- Hangs under a robot's tool plate and holds an exchangeable carrier for ceramic moulds.
- Datum: underside of the tool plate, a 10 mm stainless disc to which the post is joined for good; distances downward.
- Carrier: a square sleeve, 51 mm inside, pushed on from below until its top is at 105 mm. It must not rock.
- One M12 stainless hand screw holds it, through the sleeve's side at 163 mm.
- A stop above the sleeve takes the push when the carrier is set down: two M6 screws, 22 mm apart, at 87 mm, on the front face.
- Load: 60 kg, 208 mm off the axis; about 400 N m with the arm accelerating.
- Goes to the mouth of a 1,000 °C furnace for seconds at a time.
- 1,800 a year.

The sleeve asks for a square section, which also keeps the carrier from turning. A bare 50 mm tube leaves 1 mm of play in all. At 320 mm long it reaches 215 mm into the sleeve, so the carrier can lean about 0.3 degrees. The hand screw doesn't cure that, as it draws the sleeve against one side only and leaves the play fore and aft. On a bare tube the carrier therefore rocks when the arm brakes, which it must not. So each of the post's four faces has a stainless strip, 34 mm wide, which brings it to 50.8 mm across. The strips are spot-welded on before the drilling, and run from 106 mm, just under the stop, to the post's lower end. Stock tube can be a few tenths over or under 50 mm, so each tube is measured and its strips are picked to suit; at 50 mm they are 0.4 mm thick. That leaves 0.2 mm of play, or 0.05 degrees, and the sleeve still slides on by hand, as the strips are bevelled at their lower ends. The sleeve is tube too, so its designer is asked to hold its 51 mm to within 0.1 mm; the play is then 0.3 mm at most, or 0.08 degrees.

The wall is 6 mm because it carries the threads. The two M6 holes get one diameter of thread, and the M12 hole is tapped through both walls, so the hand screw is held twice. Stainless seizes on stainless, so its thread is kept coated with high-temperature anti-seize paste. No nuts or inserts sit in the heat.

Bending gives 400,000 / 13,000 = 31 MPa at the top and at most 40 MPa at the M12 hole. That leaves room for the strength that 304 loses when hot.

It is sawn from stock tube, gets its strips, and is drilled and tapped from two sides. Then it is welded to the disc and passivated, as paint would burn off.

The model, in build123d:

```python
"""Gripper post. Its top, at the disc's underside, is z = 0; HANGER_TOP and LOCK_Z are counted from the robot's flange, 14 mm higher."""

import math
from collections import namedtuple
from build123d import *

X, Y, Z = Vector(1, 0, 0), Vector(0, 1, 0), Vector(0, 0, 1)
ORIGIN = (0, 0, 0)
LEAD = 0.5
STOCK = 3
PITCH = {3: 0.5, 4: 0.7, 5: 0.8, 6: 1, 8: 1.25, 10: 1.5, 12: 1.75, 16: 2}
CARBIDE_POINT = 140


def facing(spot, way):
    """The plane through spot that looks along way."""
    first = Z if abs(way.X) > 0.5 else X
    return Plane(spot, x_dir=first - way * first.dot(way), z_dir=way)


def at(spot, way=Z, spin=0):
    return facing(spot, way).location * Rot(0, 0, spin)


def moved(spots, by):
    return [Vector(spot) + by for spot in spots]


def placed(place, spots):
    return [(place * Pos(spot)).position for spot in spots]


def oblong(u0, u1, v0, v1, r=0):
    return [(u0, v0, r), (u1, v0, r), (u1, v1, r), (u0, v1, r)]


def corners(points):
    """Each corner (u, v, radius) as the points that draw it: one if sharp, two for a chamfer (radius under 0), three for an arc."""
    drawn = []
    for before, here, after in zip(points[-1:] + points[:-1], points, points[1:] + points[:1]):
        p, r = Vector(here[:2]), here[2] if len(here) > 2 else 0
        a, b = (Vector(before[:2]) - p).normalized(), (Vector(after[:2]) - p).normalized()
        half = math.acos(max(-1, min(1, a.dot(b)))) / 2
        if r > 0:
            drawn.append([p + a * (r / math.tan(half)), p + (a + b).normalized() * (r / math.sin(half) - r), p + b * (r / math.tan(half))])
        else:
            drawn.append([p - a * r, p - b * r] if r else [p])
    return drawn


def outline(points, plane=Plane.XY):
    if sum(p[0] * q[1] - q[0] * p[1] for p, q in zip(points, points[1:] + points[:1])) < 0:
        points = points[::-1]
    drawn = corners(points)
    with BuildSketch(plane) as sketch:
        with BuildLine():
            for corner, following in zip(drawn, drawn[1:] + drawn[:1]):
                if len(corner) > 1:
                    (ThreePointArc if len(corner) == 3 else Line)(*corner)
                Line(corner[-1], following[0])
        make_face()
    return sketch.sketch


def half_section(profile, centre=ORIGIN, way=Z):
    radial = facing(centre, way).x_dir
    return outline([(p[0] / 2, *p[1:]) for p in profile], Plane(centre, x_dir=radial, z_dir=radial.cross(way)))


def turn(profile, centre=ORIGIN, way=Z, mode=Mode.ADD):
    """Revolves a profile of (diameter, place along the axis, corner)."""
    revolve(half_section(profile, centre, way), Axis(centre, way), mode=mode)


def sleeve(bore, d, z0, z1, edge=0):
    return [(bore, z0, -edge if bore else 0), (d, z0, -edge), (d, z1, -edge), (bore, z1, -edge if bore else 0)]


Cut = namedtuple("Cut", "kind way spots d depth inner pitch point", defaults=(0, 0, 0, CARBIDE_POINT))


def tapped(way, spots, m, depth, pitch=0, inner=0):
    return Cut("tap", way, spots, m, depth, inner, pitch or PITCH[m])


def pilot_hole(cut):
    """Diameter and depth of what is drilled for a hole."""
    return {"drill": (cut.d, cut.depth), "ream": (cut.d - 0.2, cut.depth + 1), "tap": (cut.d - cut.pitch, cut.depth + 2 * cut.pitch)}[cut.kind]


def cutter(cut):
    """What one round feature takes away."""
    d, depth, over = cut.d, cut.depth, 1
    if cut.kind in ("face", "spot"):
        profile = sleeve(cut.inner, d, 0, depth)
    elif cut.kind == "spigot":
        profile = [(d - 2 * (LEAD + over), over), (d, -LEAD), (d, -depth), (d + 12 * STOCK, -depth), (d + 12 * STOCK, over)]
    elif cut.kind == "seat":
        profile = [(0, 0), (d + 2 * LEAD, 0), (d, -LEAD), (d, -depth), (0, -depth)]
    elif cut.kind == "sink":
        profile = sleeve(0, d, -depth, 0)
    else:
        core, deep = pilot_hole(cut)
        point = 0 if cut.inner else core / 2 * math.tan(math.radians(90 - cut.point / 2))
        below = [(core, -depth), (core, -deep)] if core < d else []
        profile = [(0, over), (d, over), (d, -depth), *below, (0, -deep - point)]
    with BuildPart() as tool:
        turn(profile)
    return tool.part


def stadium(a, b, way, width):
    plane = Plane((a + b) / 2, x_dir=b - a, z_dir=way)
    with BuildSketch(plane) as sketch:
        SlotCenterToCenter((b - a).length, width)
    return sketch.sketch


def machine(cuts):
    """Takes the machined features out of the part that is being built."""
    for cut in cuts:
        spots = [Vector(spot) for spot in cut.spots]
        if cut.kind in ("plane", "back"):
            plane, behind = facing(spots[0], cut.way), cut.kind == "back"
            flat = [plane.to_local_coords(spot) for spot in spots]
            us, vs, r = [p.X for p in flat], [p.Y for p in flat], cut.d / 2
            extrude(outline(oblong(min(us) - r, max(us) + r, min(vs) - r, max(vs) + r, r * behind), plane), cut.depth, dir=-cut.way if behind else cut.way, mode=Mode.SUBTRACT)
        elif cut.kind in ("slot", "close slot"):
            extrude(stadium(*spots, cut.way, cut.d), cut.depth, dir=-cut.way, mode=Mode.SUBTRACT)
        else:
            tool = cutter(cut)
            with Locations(*[at(spot, cut.way) for spot in spots]):
                add(tool, mode=Mode.SUBTRACT)


ADAPTER_T = 10
SHIELD_DISC_T = 4
POST_TOP = -SHIELD_DISC_T - ADAPTER_T
Tube = namedtuple("Tube", "side wall length cuts", defaults=((),))
HANGER_TOP = -119
LOCK_Z = -177
LOCK_D = 12
BLOCK_H = 36
BLOCK_HOLES = [(x, 0, 0) for x in (-11, 11)]
GRIPPER_SIDE = 50
BLOCK = at((0, -GRIPPER_SIDE / 2, HANGER_TOP + BLOCK_H / 2), -Y)
GRIPPER_POST = Tube(GRIPPER_SIDE, 6, 320, [tapped(-Y, moved(placed(BLOCK, BLOCK_HOLES), -Z * POST_TOP), 6, 9), tapped(-X, [(-GRIPPER_SIDE / 2, 0, LOCK_Z - POST_TOP)], LOCK_D, GRIPPER_SIDE + 4)])
tube = GRIPPER_POST
# A strip on each face takes up the sleeve's play. It begins 1 mm under the stop, and is as thick as a tube of just 50 mm needs.
STRIP_W, STRIP_T, STRIP_TOP = 34, 0.4, HANGER_TOP - POST_TOP - 1

half, bore = tube.side / 2, tube.side / 2 - tube.wall
with BuildPart() as piece:
    extrude(outline(oblong(-half, half, -half, half, tube.wall + 1)), -tube.length)
    reach = half + STRIP_T
    for plane in (Plane.XZ, Plane.YZ):  # a bar right through, of which the bore leaves two strips; their bevelled ends lead the sleeve on
        extrude(outline([(-reach, -tube.length, -LEAD), (reach, -tube.length, -LEAD), (reach, STRIP_TOP), (-reach, STRIP_TOP)], plane), STRIP_W / 2, both=True)
    extrude(outline(oblong(-bore, bore, -bore, bore, 1)), -tube.length, mode=Mode.SUBTRACT)
    machine(tube.cuts)

result = piece.part
```
